- Two of these, one above and one below, clamp a claw's palm plate and fix it to the arm's end face.
- Datum: where the claw's axis meets that end face; x toward the fingertips, z up.
- Palm plate: 2.5 mm thick, centred on the axis, starting 2 mm from the end face. Two M3 screws pass through both pieces and the palm at x = 7.7, y = ±5.
- End face: vertical and flat to 12 mm above and below the axis. Each piece gets one M3 screw, 7 mm from the axis.
- Screw heads are 5.6 mm across and 2.4 mm high, and mustn't foul one another.
- Pull at the end-face screw: 55 N at worst, when the fingertips are blocked and the servo that tilts the claw stalls.
- Handled by pupils, indoors.
- Number needed: 40,000 a year.

A plain angle does it: one leg on the palm, one flange on the arm's end face. Because the palm is centred on the axis, the same piece turned over serves below.

It's stamped from 1.5 mm 5052-H32, 20 mm wide. The screw pulls about 5 mm from the leg's middle, so 55 x 5 / (20 x 1.5² / 6) gives 37 MPa, against a yield of at least 160.

The flange rises to 10.5 mm from the axis, within the flat of the end face, and has a rounded top. Its screw hole begins only 1.15 mm beyond the bend. Pierced in the flat it would be pulled out of round by folding, so it's drilled afterwards.

The leg runs 11 mm from the end face, which leaves 3.3 mm beyond the centres of the palm screws. Their heads stay more than 1.5 mm clear of the flange screw's head.

The part in CadQuery (millimetres):

```python
"""Angle foot, as it lies above the palm; the origin is where the claw's axis meets the arm's end face."""

import cadquery as cq

HOLE_D = 3.2
HOLE_CIRCLE = 7
PLATE = 2.5
FOOT_SHEET = 1.5
FOOT_BEND_R = 1.5  # one thickness
FOOT_W, FOOT_L, FOOT_CORNER_R = 20, 11, 2
FOOT_SHOULDER, FOOT_TOP = 4.5, 10.5  # where the flange's round top begins and ends, from the claw's axis
FOOT_HOLES = [(7.7, y) for y in (-5, 5)]

seat, bend_out = PLATE / 2, FOOT_BEND_R + FOOT_SHEET
foot = (
    cq.Workplane("XZ")
    .moveTo(bend_out, seat)
    .lineTo(FOOT_L, seat)
    .lineTo(FOOT_L, seat + FOOT_SHEET)
    .lineTo(bend_out, seat + FOOT_SHEET)
    .tangentArcPoint((FOOT_SHEET, seat + bend_out), relative=False)
    .lineTo(FOOT_SHEET, FOOT_TOP)
    .lineTo(0, FOOT_TOP)
    .lineTo(0, seat + bend_out)
    .tangentArcPoint((bend_out, seat), relative=False)
    .close()
    .extrude(FOOT_W / 2, both=True)
    .edges("|Z and >X")
    .fillet(FOOT_CORNER_R)
)
above_flange = (
    cq.Workplane("YZ")
    .moveTo(-FOOT_W / 2, FOOT_SHOULDER)
    .threePointArc((0, FOOT_TOP), (FOOT_W / 2, FOOT_SHOULDER))
    .lineTo(FOOT_W / 2, 2 * FOOT_TOP)
    .lineTo(-FOOT_W / 2, 2 * FOOT_TOP)
    .close()
    .extrude(FOOT_SHEET)
)
flange_hole = cq.Workplane("YZ").center(0, HOLE_CIRCLE).circle(HOLE_D / 2).extrude(FOOT_SHEET)
leg_holes = cq.Workplane("XY").pushPoints(FOOT_HOLES).circle(HOLE_D / 2).extrude(seat + FOOT_SHEET)

result = foot.cut(above_flange).cut(flange_hole).cut(leg_holes)
```
